We need the rear end plate of a 750 W servo motor, 20,000 a year. Datum: the housing's rear face and the shaft axis.

- Housing: 75 mm bore; M3 threads at (20.5, -35), repeated every 90°.
- Rear bearing 6202, 35 x 11, its back 4 mm behind the datum. It must slide, but not turn. A spring and shim behind it need 2.2 mm and push with 148 N. Side load 174 N.
- Encoder carrier: lies on a plane 5 mm behind, centred by its 40.5 mm bore, with three M3 screws at 23.7 mm radius (60, 180, 300°).
- Rear cover: on the same plane, M3 screws at (-19.5, -35), every 90°.
- A 13 mm magnet hub turns in the middle.
- Motor wires lie at 28 to 34 mm radius, from 1 mm in front of the datum. The earth wire must reach a screw on the rear side.

IP65, about 110 °C.

The plate must centre a bearing on the housing's bore and keep water out while hot. A380 die casting gives plate and bosses in one shot. Register and bearing seat are then turned in one chucking, so they run true to each other.

- The register is 74.96 mm across and 3.5 mm long. Its groove, 73.4 mm at the root, squeezes a 1 mm O-ring by a fifth.
- The bearing seat is 35.01 mm, so the ring slides. A second O-ring in a 36.6 mm groove stops it turning.
- The web is only 3 mm thick between rim and bearing boss, which leaves a channel for the wires.
- The boss runs on 3.2 mm behind the rear plane, turned to 40.4 mm, and centres the encoder carrier.
- Small bosses give the encoder screws 7.5 mm of thread. A 7 mm hole passes the earth wire.

The part in CadQuery (millimetres):

```python
"""Rear shield. z runs along the shaft axis toward the motor's front; the datum, the housing's rear face, lies at z = 23.5."""

import math
import cadquery as cq

FLANGE = 80
FACE_Z, HOUSING_Z, SHIELD_Z = 96, 23.5, 18.5  # mounting face, rear face of the housing, rear face of the shield
FLAT, WAIST_R, BODY_FILLET, BODY_DRAFT = 50, 39.9, 1.5, 0.6  # the body's flats, and its radius in the corner reliefs
FLAT_STEP = (52.5, 36.5)  # the shoulders beside each flat: their width, and how far they stand from the axis
STOCK = 0.5  # on the machined faces of castings
REAR_BEARING, REAR_BEARING_Z = (15, 35, 11, 21.4), 19.5  # 6202-2Z/C3
WAVE_H = 1.7
SHIM = (25, 35, 0.5)  # DIN 988, between the wave washer and the aluminium
SHIELD_SCREW, COVER_SCREW = (20.5, -35), (-19.5, -35)  # each four times round the axis
REGISTER_H, REGISTER_WALL, REGISTER_PLAY, REAR_PLAY = 3.5, 2.8, 0.04, 0.01
ORING_ROOT = 73.4
ORING_SLOT = 1.5
ORING_Z = 25.2
CREEP_ROOT, CREEP_Z = 36.6, 22.5  # the groove of the O-ring that keeps the sliding bearing from turning in its seat
SHIELD_WEB, REAR_BOSS_D, REAR_BOSS_Z, TAIL_HOLE = 3, 41, 15.3, 24
MOTOR_EARTH = (-9.5, 26.5)
EARTH_WAY = (28.5, 0)
EARTH_WAY_D = 7
ENCODER_BOSS_H = 7.5
STATOR_D = 75
ENCODER_SCREW_R = 23.7
SEAT_BORE = 40.5
QUARTERS = (0, 90, 180, 270)


def slope(degrees):
    return math.tan(math.radians(degrees))


def turned(point, degrees):
    c, s = math.cos(math.radians(degrees)), math.sin(math.radians(degrees))
    return (point[0] * c - point[1] * s, point[0] * s + point[1] * c)


def four(point):
    return [turned(point, a) for a in QUARTERS]


def level(z):
    return cq.Workplane("XY", origin=(0, 0, z))


def revolved(*points):
    """An outline of (radius, z), revolved about z."""
    return cq.Workplane("XZ").polyline(points).close().revolve(360, (0, 0, 0), (0, 1, 0))


def body_half(z):
    """Half the motor's width across its flats at height z."""
    return FLANGE / 2 - (FACE_Z + STOCK - z) * slope(BODY_DRAFT)


def body_outline(z):
    """The motor's section: four flats with relieved corners."""
    less = FLANGE / 2 - body_half(z)
    width, across = FLAT - 2 * less, 2 * body_half(z)
    return (
        cq.Sketch()
        .circle(WAIST_R - less)
        .rect(width, across)
        .rect(across, width)
        .clean()
        .vertices()
        .fillet(BODY_FILLET)
        .reset()
    )


def body_steps(z):
    """The shoulders beside the flats at height z."""
    less = FLANGE / 2 - body_half(z)
    half, out = FLAT_STEP[0] / 2 - less, FLAT_STEP[1] - less
    x, y = half - 2, out - 4.5
    return (
        cq.Sketch()
        .rarray(2 * x, 2 * y, 2, 2)
        .rect(4, 9)
        .reset()
        .rarray(2 * y, 2 * x, 2, 2)
        .rect(9, 4)
        .reset()
        .vertices()
        .fillet(1.3 - less)
        .reset()
    )


ENCODER_SCREWS = [turned((ENCODER_SCREW_R, 0), a) for a in (60, 180, 300)]
WAVE_Z = REAR_BEARING_Z - WAVE_H
SHIM_Z = WAVE_Z - SHIM[2]
SHIELD_TOP_Z = REAR_BEARING_Z + REAR_BEARING[2]
SHIELD_BOSS_Z = SHIELD_Z + ENCODER_BOSS_H


def shield_casting():
    web, top, rim = SHIELD_Z + SHIELD_WEB, HOUSING_Z + STOCK, STATOR_D / 2 - REGISTER_WALL
    boss, bore = REAR_BOSS_D / 2, REAR_BEARING[1] / 2
    depth = top - SHIELD_Z + STOCK
    return (
        level(top).placeSketch(body_outline(top)).extrude(-depth, taper=BODY_DRAFT)
        .union(level(top).placeSketch(body_steps(top)).extrude(-depth, taper=BODY_DRAFT))
        .union(revolved((0, top), (STATOR_D / 2 + 0.45, top), (STATOR_D / 2 + 0.3, top + REGISTER_H), (0, top + REGISTER_H)))
        .cut(revolved((boss + 1.3, web), (rim - 1.4, web), (rim - 0.4, web + 1), (rim, top + REGISTER_H),
                      (boss + 0.15, top + REGISTER_H), (boss + 0.3, web + 1)))
        .union(revolved((0, REAR_BOSS_Z), (boss, REAR_BOSS_Z), (boss + 0.2, SHIELD_Z - STOCK), (boss + 0.3, web + 1),
                        (boss, SHIELD_TOP_Z), (0, SHIELD_TOP_Z)))
        .union(level(web).pushPoints(ENCODER_SCREWS).circle(3.7).extrude(SHIELD_BOSS_Z - web, taper=3))
        .union(level(web).pushPoints([MOTOR_EARTH]).circle(3.7).extrude(HOUSING_Z - web, taper=3))
        .cut(level(web).pushPoints([EARTH_WAY]).circle(EARTH_WAY_D / 2).extrude(-SHIELD_WEB - STOCK, taper=3))
        .cut(revolved((0, REAR_BOSS_Z), (TAIL_HOLE / 2, REAR_BOSS_Z), (TAIL_HOLE / 2 + 0.2, SHIM_Z + 0.4),
                      (bore - 0.75, SHIM_Z + 0.4), (bore - 0.25, SHIELD_TOP_Z), (0, SHIELD_TOP_Z)))
    )


register, bore, top = (STATOR_D - REGISTER_PLAY) / 2, (REAR_BEARING[1] + REAR_PLAY) / 2, HOUSING_Z + REGISTER_H
g0, g1 = ORING_Z - ORING_SLOT / 2, ORING_Z + ORING_SLOT / 2
pilot = (SEAT_BORE - 0.1) / 2
drilled = SHIELD_BOSS_Z - SHIELD_Z
shield = (
    shield_casting()
    .cut(revolved((FLANGE, HOUSING_Z), (register, HOUSING_Z), (register, g0), (ORING_ROOT / 2, g0), (ORING_ROOT / 2, g1),
                  (register, g1), (register, top - 0.4), (register - 0.4, top),
                  (register - 5, top), (register - 5, top + 2), (FLANGE, top + 2)))
    .cut(revolved((FLANGE, SHIELD_Z), (pilot, SHIELD_Z), (pilot, REAR_BOSS_Z + 0.5), (pilot - 0.5, REAR_BOSS_Z), (FLANGE, REAR_BOSS_Z)))
    .cut(revolved((0, SHIM_Z), (bore, SHIM_Z), (bore, SHIELD_TOP_Z - 0.7), (bore + 0.4, SHIELD_TOP_Z), (0, SHIELD_TOP_Z)))
    .cut(level(CREEP_Z - ORING_SLOT / 2).circle(CREEP_ROOT / 2).extrude(ORING_SLOT))
    .cut(level(SHIELD_Z).pushPoints(four(SHIELD_SCREW)).circle(3.4 / 2).extrude(drilled))
    .cut(level(SHIELD_Z).pushPoints([*four(COVER_SCREW), *ENCODER_SCREWS, MOTOR_EARTH]).circle(3 / 2).extrude(drilled))
)

result = shield
```
